- Guard over the live cable receptacle on a wire feeder's rear wall. It keeps hands and tools off 350 A parts, and is fitted once the weld lead is connected, before the torch cable is plugged in.
- Datum: the wire's axis on the wall's outer face; x to the right seen from the front, y down, z out from the wall, mm.
- Receptacle: 44 across, to z = 43.5, on a 50 mm insulating washer. The torch cable, 21 thick, leaves it along the axis; its plug fits a 22 mm socket.
- Weld lead lug: on the receptacle's left, reaching x = -38.7 and y = 42. Its lead, 16 thick, goes down at x = -29.2, z = 15.5.
- Wall: M4 threads at (36, 25) and (-25, -36).
- Keep clear of a nut, 21 across corners, at (-60, 48).
- Sparks and knocks from behind. 120 a year.

The shape is a lopsided box with two openings and two feet, needed 120 times a year. Nylon powder printing makes it without tools or draft, and PA12 insulates and takes knocks.

The inside follows the live parts: 3.5 mm off the receptacle's side, 2.5 off the lug's barrel, 2 below its end and 1 behind the receptacle. Walls are 3 mm thick. The left wall ends at x = -44.2, which leaves about 5 mm to the nut.

Since the lead is already in place, its opening is a slot, 17 mm wide, that starts at the wall's edge. The shroud slides straight on over the lead. The torch cable passes a 23 mm hole in the rear face.

The slot alone leaves a gap between the wall and the lead, 17 mm wide and 7.5 mm high. Through it a screwdriver from below can reach the live lug, 5 mm in, and short it to the case. So a loose PA12 tongue fills this gap: 7 mm high at its middle, hollowed to the lead, 12 mm high at its sides, and 16.6 mm wide between two side grooves that take the 3 mm floor. Less than 2 mm stays open beside the lead. The tongue's inner lip is 1.2 mm thick, as the lug ends 2 mm above the floor. The tongue is slid up between wall and lead first, and the shroud slides into its grooves and holds it.

The tongue is printed under the shroud's floor, on a 2 mm pin, so that the two stay together until they are fitted. Then it is cut off. What is left of the pin sits on outer faces, where it touches nothing.

Two short feet, 3 mm thick with 4.5 mm holes, reach out to the M4 threads. One stands at the right and one at the top, 86 mm apart, so two screws hold the box square.

CAD program (OpenSCAD, mm):

```openscad
// Adapter shroud.
// It goes over the receptacle and the lug with its screw, before the torch cable is plugged in; the weld lead leaves by a slot in its floor.
// A loose tongue fills the slot between wall and lead. It is printed under the floor on a pin, outer lip first, and cut off for fitting.

$fn = 96;
eps = 0.01;

LUG_L = 42;
FEEDER_L = 235;
GUN_L = 66;
GUN_LUG_Z = 38;
GUN_LUG_FLAT = 19.5;
GUN_BUSH_D = 50;
SHROUD_T = 3;
SHROUD_SCREWS = [[36, 25], [-25, -36]];
WELD_LEAD_D = 16;  // 70 mm2
LUG_AXIS = 9.7;  // how far its lug's barrel lies over the palm's face
TORCH_CABLE_D = 21;
TONGUE = [[2, 20], [SHROUD_T + 0.4, WELD_LEAD_D + 0.6], [1.2, 20]];  // thickness and width of its outer lip, core and inner lip
TONGUE_H = 12;  // its height
TONGUE_PIN = 2;  // its pin's free length
CLEAR_M4 = 4.5;

KNOBS_Y = [36, FEEDER_L - 36];
OUTLET_Y = KNOBS_Y[1] + 13.5;  // the face of the drive's outlet block

side = GUN_BUSH_D / 2 + 0.5;
lead = [-GUN_LUG_FLAT - LUG_AXIS, OUTLET_Y + GUN_LUG_Z - FEEDER_L];
left = lead[0] - 12;
floor_y = LUG_L + 2;
deep = OUTLET_Y + GUN_L + 1 - FEEDER_L;
rim_r = 2;

// centre and inner radius of each rounded corner
corners = [
    [side - 20, -side + 20, 20],
    [side - 8, floor_y - 8, 8],
    [left + 2, floor_y - 2, 2],
    [left + 8, -side + 8, 8]
];

module section() {
    hull()
        for (c = corners)
            translate([c[0], c[1]]) circle(c[2]);
}

// A round post whose upper rim has the radius f.
module post(r, h, f) {
    rotate_extrude()
        hull() {
            square([r, h - f]);
            square([r - f, h]);
            translate([r - f, h - f]) circle(f);
        }
}

module body() {
    hull()
        for (c = corners)
            translate([c[0], c[1], 0])
                post(c[2] + SHROUD_T, deep + SHROUD_T, rim_r);
}

module screw_tabs() {
    linear_extrude(SHROUD_T)
        for (p = SHROUD_SCREWS)
            hull() {
                translate(p / 2) circle(d = 12);
                translate(p) circle(d = 12);
            }
}

module lead_slot() {
    hull()
        for (z = [-lead[1], lead[1]])
            translate([lead[0], floor_y - SHROUD_T - 1, z])
                rotate([-90, 0, 0])
                    cylinder(d = WELD_LEAD_D + 1, h = 2 * (SHROUD_T + 1));
}

module lip(size, y) {
    translate([-size[1] / 2, y]) square([size[1], size[0]]);
}

module tongue() {
    length = TONGUE[0][0] + TONGUE[1][0] + TONGUE[2][0];
    difference() {
        linear_extrude(TONGUE_H) {
            lip(TONGUE[0], 0);
            lip([length, TONGUE[1][1]], 0);
            lip(TONGUE[2], length - TONGUE[2][0]);
        }
        // hollowed to the lead
        translate([0, -1, lead[1]])
            rotate([-90, 0, 0])
                cylinder(d = WELD_LEAD_D + 1, h = length + 2);
    }
}

// Cuts round holes through the sheet that lies at the height z.
module pierce(z, points, d, reach = 12) {
    for (p = points)
        translate([p[0], p[1], z - reach]) cylinder(d = d, h = 2 * reach);
}

module adapter_shroud() {
    under = floor_y + SHROUD_T;
    difference() {
        union() {
            body();
            screw_tabs();
        }
        translate([0, 0, -eps]) linear_extrude(deep + eps) section();
        lead_slot();
        pierce(0, SHROUD_SCREWS, CLEAR_M4);
        pierce(deep, [[0, 0]], TORCH_CABLE_D + 2);
    }
    translate([0, under - 1, 3.5])
        rotate([-90, 0, 0])
            cylinder(r = 1, h = TONGUE_PIN + 2);
    translate([0, under + TONGUE_PIN, 0]) tongue();
}

adapter_shroud();
```
